Frame of a hand tube bender: 19.05 mm tube is bent 180° round it, on a 76.2 mm centre-line radius. Datum: bend centre, in the tube's plane; x towards the fixed handle, z towards the user, bend on the +y side.

- A 16.92 mm pivot journal on z, between faces at z = ±13.5.
- Behind, a link 25 wide and 8 thick swings, and must stop 7° past each end of the bend. Its centre nut, 21 mm across, and bolt reach z = −37.5.
- A hook screw enters along +y from y = −38: shoulder 14.94 × 5, then M10 × 17. The hook below pulls 1.8 kN along −x and needs a step at z = −25, to x = ±25.
- An 18 mm handle, its seat 17.9 × 40 with a 4 mm cross pin 14 mm from the end, enters from x = 25 at y = −30, z = −36.9, leaning back 2°. It carries 210 N, 530 mm out.

Angles are read at the front rim every 15°. Site use; 4,000 a year.

The wheel is gravity die cast in A356-T6: light, and 4,000 a year pays for a plain two-part die. The die opens along the pivot, so groove, socket and screw hole are cut from solid and need no slides.

The groove is half round with a 9.6 mm radius, which supports the sides of the 19.05 mm tube. Between rim and hub a 4 mm web with four 29 mm windows saves weight. A neck ties the hub to the flat edge, where the hook's screw pulls.

The lug on the back is solid, with at least 4 mm of metal round the 18 mm socket. Its flanks are cast to meet the link's edge 7° past each end of the bend, and the flat edge is milled back to a step at z = −25 for the hook. A 15 mm counterbore takes the screw's side load. The 8.5 mm hole beyond it is 25 mm deep at full diameter and threaded to 22.5 mm, both from the flat edge: the screw reaches 22 mm. The hole is drawn with a flat end; a 118° drill point goes 2.55 mm further, and nearly 2 mm of metal stays between it and the pivot bore. At 27 mm deep, the full diameter would end 2.5 mm short of the bore and the point would just break through. Thirteen ticks are cast between raised borders.

The part in CadQuery (millimetres):

```python
"""Wheel."""

import math
import cadquery as cq

BEND_R = 76.2
GROOVE_R = 9.6
HUB = 13.5  # from the grooves' plane to each pivot face
PIVOT_D = 17
FLAT, RECESS_R, RECESS_FLOOR, NECK_R = 38, 63, 20.5, 15.5
NECK_BLEND, SEAT_R = 4, 15
WINDOWS, WINDOW_D, WINDOW_CIRCLE, WINDOW_STEP = 4, 29, 40, 60
RELIEF, OUTER_BORDER, INNER_BORDER = 1, 1.5, 2
TICK_R, TICK_STEP, TICK_W, TICK_SHORT, TICK_LONG, TICK_DEPTH = 74.4, 15, 1.5, 5, 9, 0.8
RIM_BACK, WEB, CAST_DRAFT, DIE_DRAFT, CAST_FILLET = 12.5, 4, 3, 2, 2
LUG_DROP, LUG_BACK, LUG_R, LUG_HALF = 30, 36, 15, 25  # solid lug on the back, with the handle's socket
LUG_STEP, STEP_CORNER = 25, 1  # the flat edge is milled back to this step in the lug, which stops the hook both ways
SPLAY = 2  # the fixed handle leans back, so that fingers pass where the handles cross
OVERBEND = 7  # for play and springback; past each end of the scale the link lands on a flat of the lug
PILOT_L, TAPPED_DEPTH, TAP_DRILL_DEPTH = 5, 22.5, 25  # the hook screw's shoulder is a close fit in a counterbore; the drill's point, not drawn, goes 2.55 deeper
LINK_W = 25
EYE_D = 15
SCREW_M = 10
SCREW_PITCH = 1.5
HANDLE_D = 18
SOCKET_DRILL = 17.5
FIXED_SEAT = 40
PIN_D = 4
FIXED_PIN = 14  # from the handle's end
FIXED_START = LUG_HALF - FIXED_SEAT
LUG_SOCKET = FIXED_SEAT + 1
UNDERSIDE = cq.Plane(origin=(0, -FLAT, 0), xDir=(1, 0, 0), normal=(0, 1, 0))
LUG = cq.Location((0, -LUG_DROP, -LUG_BACK), (0, 90 + SPLAY, 0))
LUG_MOUTH = LUG * cq.Location((0, 0, LUG_HALF), (180, 0, 0))
LUG_PIN = LUG * cq.Location((0, 0, FIXED_START + FIXED_PIN), (90, 0, 0))


def slope(angle):
    return math.tan(math.radians(angle))


def socket(depth):
    """A handle's socket along +z, drilled with a 118 degree point and reamed."""
    drill = SOCKET_DRILL / 2
    return (
        cq.Workplane("XZ")
        .polyline([
            (0, -1),
            (HANDLE_D / 2, -1),
            (HANDLE_D / 2, depth),
            (drill, depth),
            (0, depth + drill / slope(59)),
        ])
        .close()
        .revolve(360, (0, 0), (0, 1))
    )


def d_shape(radius, flat):
    half_chord = math.sqrt(radius**2 - flat**2)
    return (
        cq.Workplane(origin=(0, 0, HUB))
        .moveTo(-half_chord, -flat)
        .lineTo(half_chord, -flat)
        .threePointArc((0, radius), (-half_chord, -flat))
        .close()
    )


def recess_outline(grow=0):
    """The sunk web: a D, less the hub and its neck."""
    radius, floor = RECESS_R + grow, RECESS_FLOOR + grow
    neck, blend = NECK_R - grow, NECK_BLEND + grow
    half_chord = math.sqrt(radius**2 - floor**2)
    return (
        cq.Workplane(origin=(0, 0, HUB))
        .moveTo(neck, 0)
        .lineTo(neck, blend - floor)
        .tangentArcPoint((neck + blend, -floor), relative=False)
        .lineTo(half_chord, -floor)
        .threePointArc((0, radius), (-half_chord, -floor))
        .lineTo(-neck - blend, -floor)
        .tangentArcPoint((-neck, blend - floor), relative=False)
        .lineTo(-neck, 0)
        .threePointArc((0, neck), (neck, 0))
        .close()
    )


def wheel_blank():
    """The wheel before its groove, flat edge and holes are cut."""
    depth = HUB - WEB / 2
    mouth = recess_outline().val()
    floor = mouth.offset2D(-depth * slope(CAST_DRAFT), "intersection")[0].moved(cq.Location((0, 0, -depth)))
    recess = cq.Workplane(obj=cq.Solid.makeLoft([mouth, floor])).edges("<Z").fillet(CAST_FILLET)

    draft = math.radians(CAST_DRAFT)
    barrel_y, barrel_z = LUG_R * math.cos(draft), -LUG_BACK - LUG_R * math.sin(draft)
    foot = LUG_BACK - RIM_BACK + LUG_R * slope(CAST_DRAFT)
    lug = (
        cq.Workplane("YZ")
        .moveTo(-LUG_DROP - barrel_y, barrel_z)
        .threePointArc((-LUG_DROP, -LUG_BACK - LUG_R), (-LUG_DROP + barrel_y, barrel_z))
        .polarLine(LUG_BACK, 90 - CAST_DRAFT)
        .hLineTo(-LUG_DROP)
        .vLineTo(barrel_z + foot)
        .hLineTo(-LUG_DROP - barrel_y - foot * slope(CAST_DRAFT))
        .close()
        .extrude(2 * LUG_HALF)
    )
    link_stop = cq.Location((0, 0, 0), (0, 0, -OVERBEND)) * cq.Location((0, -LINK_W / 2, -HUB), (90 - DIE_DRAFT, 0, 0))
    for end in LUG_MOUTH, link_stop:
        lug = lug.intersect(cq.Workplane(cq.Plane(end)).rect(4 * BEND_R, 4 * BEND_R).extrude(2 * BEND_R))
    lug = lug.union(lug.mirror("YZ"))

    # the scale band lies between raised borders
    band = (
        d_shape(BEND_R - OUTER_BORDER, FLAT - OUTER_BORDER)
        .extrude(-RELIEF)
        .cut(recess_outline(INNER_BORDER).extrude(-RELIEF))
        .cut(cq.Workplane(origin=(0, 0, HUB)).circle(SEAT_R).extrude(-RELIEF))
    )
    wheel = d_shape(BEND_R, FLAT).extrude(-HUB - RIM_BACK).cut(band)
    for length, step in (TICK_SHORT, TICK_STEP), (TICK_LONG, 45):
        wheel = wheel.cut(
            cq.Workplane(origin=(0, 0, HUB))
            .polarArray(TICK_R - length / 2, 0, 180, 180 // step + 1)
            .rect(length, TICK_W)
            .extrude(-RELIEF - TICK_DEPTH)
        )
    wheel = wheel.cut(recess).cut(recess.mirror("XY"))

    window = cq.Solid.makeCone(
        WINDOW_D / 2, WINDOW_D / 2 + WEB * slope(CAST_DRAFT), WEB, cq.Vector(0, 0, -WEB / 2)
    )
    wheel = wheel.cut(
        cq.Workplane()
        .polarArray(WINDOW_CIRCLE, 0, (WINDOWS - 1) * WINDOW_STEP, WINDOWS)
        .eachpoint(lambda loc: window.moved(loc))
    )
    wheel = wheel.union(cq.Workplane().circle(LINK_W / 2).extrude(HUB, both=True))  # the link runs on this pad
    wheel = wheel.union(lug)

    def at_lug_root(edge):
        center = edge.Center()
        return (
            NECK_R < abs(center.x) < LUG_HALF + 2
            and -FLAT + 1 < center.y < -LINK_W / 2
            and -HUB < center.z < 0
        )

    return wheel.edges().filter(at_lug_root).fillet(CAST_FILLET)


groove = cq.Workplane(obj=cq.Solid.makeTorus(BEND_R, GROOVE_R)).rotate((0, 0, 0), (0, 0, 1), -90)
milled_edge = (
    cq.Workplane("YZ")
    .center(-FLAT - LUG_R / 2, 0)
    .rect(LUG_R, 2 * LUG_STEP)
    .extrude(BEND_R, both=True)
    .edges("|X")
    .fillet(STEP_CORNER)
)

wheel = (
    wheel_blank()
    .cut(groove)
    .cut(cq.Workplane().circle(PIVOT_D / 2).extrude(2 * HUB, both=True))
    .cut(milled_edge)
)
for d, depth in (EYE_D, PILOT_L), (SCREW_M, TAPPED_DEPTH), (SCREW_M - SCREW_PITCH, TAP_DRILL_DEPTH):
    wheel = wheel.cut(cq.Workplane(UNDERSIDE).circle(d / 2).extrude(depth))
wheel = wheel.cut(cq.Workplane(obj=socket(LUG_SOCKET).val().moved(LUG_MOUTH)))
wheel = wheel.cut(cq.Workplane(cq.Plane(LUG_PIN)).circle(PIN_D / 2).extrude(LUG_R + 1, both=True))

result = wheel
```
